Subject: air inlet cover for a drone's battery housing.

A fan behind a flat, upright wall draws air in through a 38 mm round hole; its hub blocks the middle 20 mm. In front of the hole lies a foam filter, 52 × 36 mm and 2 mm thick, in a recess 1.5 mm deep. Your cover holds the filter in and presses it lightly. It also keeps out anything thicker than 2.5 mm, and mustn't choke the fan.

With the hole's centre as datum, x level and y up the wall, the wall has ten 1.7 mm holes for 2.2 mm tapping screws, 9.5 mm long: at x = −16, 0 and 16 with y = ±22, and at x = ±30.5 with y = ±10. The wall is 8 mm deep behind the cover.

Guards brush past it, and it sees sun, dust and showers. Thirty are needed each year.

Open area comes first. The fan passes air through a ring of π/4 × (38² − 20²) = 820 mm². Eighteen slots, 24 × 2.2 mm with round ends, give about 930 mm². Only some 570 mm² of that lies straight over the hole, and the rest draws sideways through the foam, so the flow is to be tested. A slot of 2.2 mm also stops what the brief wants kept out.

The slots stand in two columns of nine at 4 mm pitch. That leaves bars 1.8 mm wide, with a bridge of 2 mm down the middle to halve their length. The whole field is 50 × 34 mm and stays within the filter. The 38 mm hole reaches 1 mm past the foam above and below, so a little air may slip round its edge.

The plate is 68 × 50 × 3 mm and bears on the wall round the recess, which squeezes the filter by 0.5 mm. Its ten holes are 2.5 mm. The outer edge is rounded by 1 mm for passing sleeves. It is sintered in PA12, outer face down.

The part in FreeCAD (millimetres):

```python
"""Vent."""

import FreeCAD as App
import Part
from FreeCAD import Vector

CLEAR = {2: 2.4, 2.2: 2.5, 2.5: 2.9, 2.9: 3.3, 3: 3.4, 4: 4.5}
VENT_SIZE = (68, 50)
VENT_T = 3
VENT_SLOTS = 9
VENT_PITCH = 4
VENT_SCREWS = [(x, y) for x in (-16, 0, 16) for y in (-22, 22)] + [(x, y) for x in (-30.5, 30.5) for y in (-10, 10)]


def slot(length, width, height, x, y):
    r = width / 2
    h = length / 2 - r
    outline = Part.Wire([
        Part.LineSegment(Vector(x - h, y - r, 0), Vector(x + h, y - r, 0)).toShape(),
        Part.Arc(Vector(x + h, y - r, 0), Vector(x + h + r, y, 0), Vector(x + h, y + r, 0)).toShape(),
        Part.LineSegment(Vector(x + h, y + r, 0), Vector(x - h, y + r, 0)).toShape(),
        Part.Arc(Vector(x - h, y + r, 0), Vector(x - h - r, y, 0), Vector(x - h, y - r, 0)).toShape(),
    ])
    return Part.Face(outline).extrude(Vector(0, 0, height))


size = VENT_SIZE
columns = 2
length = 24
count = VENT_SLOTS
screws = VENT_SCREWS

vent = Part.makeBox(size[0], size[1], VENT_T, Vector(-size[0] / 2, -size[1] / 2, 0))
vent = vent.makeFillet(4, [e for e in vent.Edges if abs(e.CenterOfMass.z - VENT_T / 2) < 0.01])
vent = vent.makeFillet(1, [e for e in vent.Edges if e.CenterOfMass.z > VENT_T - 0.01])

cutters = []
for i in range(columns):
    for j in range(count):
        x = (i - (columns - 1) / 2) * (length + 2)
        y = (j - (count - 1) / 2) * VENT_PITCH
        cutters.append(slot(length, 2.2, VENT_T, x, y))
for x, y in screws:
    cutters.append(Part.makeCylinder(CLEAR[2.2] / 2, VENT_T, Vector(x, y, 0)))

result = vent.cut(cutters)
Part.show(result)
```
